Each finger of a small gripper has a rubber-faced holder at the end of a metal lever. Design the holder.

- The lever ends in a flat tang, 28 mm long, 5 mm wide in the gripping direction and 3 mm thick. It enters from the heel; its centre line lies 4 mm behind the face that takes the rubber.
- The rubber face must be flat, and meet cups 50 to 65 mm across over a length of 60 mm or more.
- Closing on nothing, a stalled servo loads each fingertip with 57 N, square to the finger. Normal grip is 11 N.
- The tip must slip between a cup and things standing near it.
- Every gram counts, since it hangs at the end of an arm.
- Quantity: two per robot, 40 a year.

A light, stiff holder with a deep socket is easy to print in PA12 powder and awkward to mill. It is 68 mm long, 25 mm wide and 8 mm thick, with a half-round tip.

A middle rib, 7 mm wide, takes the tang in a socket with 0.2 mm of play on each side for glue. Pockets beside the rib leave a 2 mm floor and a 3 mm rim, which saves weight and keeps the depth that gives stiffness. A shallow groove runs along the rib's back.

The weakest place is just past the tang. There 57 N at the tip bends the holder with 57 × 39.5 = 2250 N mm. Floor, rib and rims together have a section modulus of about 160 mm³, so the stress is 14 MPa, well inside what PA12 bears.

Over the last 22 mm the back slopes down to 2.5 mm at the tip, so that it slides in beside a cup.

The model, in OpenSCAD:

```openscad
// Finger. The pad's holder: z runs outward from the pad; a middle rib takes the lever's tang.

$fn = 96;

PRINT_FIT = 0.2;
LEVER_T = 3;
HOLDER_L = 68;
HOLDER_W = 25;
HOLDER_T = 8;
TANG = [5, 28];
SIDES = [-1, 1];
EPS = 0.01;

// A rectangle between two x and two y.
module window(xs, ys, r) {
    translate([xs[0] + r, ys[0] + r])
        offset(r = r)
            square([xs[1] - xs[0] - 2 * r, ys[1] - ys[0] - 2 * r]);
}

// A round-ended slot between two centres.
module slot(a, b, width) {
    hull()
        for (c = [a, b])
            translate(c) circle(d = width);
}

module pad_shape() {
    corner_r = 1.5;
    hull() {
        for (s = SIDES)
            translate([corner_r, s * (HOLDER_W / 2 - corner_r)]) circle(corner_r);
        translate([HOLDER_L - HOLDER_W / 2, 0]) circle(d = HOLDER_W);
    }
}

// The sloped tip falls 1 in 4.
module tip_cut() {
    rotate([90, 0, 0])
        linear_extrude(40, center = true)
            polygon([
                [HOLDER_L - 22 - 4 * EPS, HOLDER_T + EPS],
                [HOLDER_L + 4 * EPS, 2.5 - EPS],
                [HOLDER_L + 4 * EPS, HOLDER_T + EPS]
            ]);
}

module tang_pocket() {
    width = LEVER_T + 2 * PRINT_FIT;
    height = TANG[0] + 2 * PRINT_FIT;
    translate([-EPS, -width / 2, (HOLDER_T - height) / 2])
        cube([TANG[1] + 0.5 + EPS, width, height]);
}

difference() {
    linear_extrude(HOLDER_T) pad_shape();
    tip_cut();
    for (s = SIDES)
        translate([0, s * 6.5, 2])
            linear_extrude(HOLDER_T - 2 + EPS)
                window([5, HOLDER_L - 16], [-3, 3], 2);
    translate([0, 0, HOLDER_T - 0.4])
        linear_extrude(0.4 + EPS)
            slot([6, 0], [HOLDER_L - 20, 0], 2);
    tang_pocket();
}
```
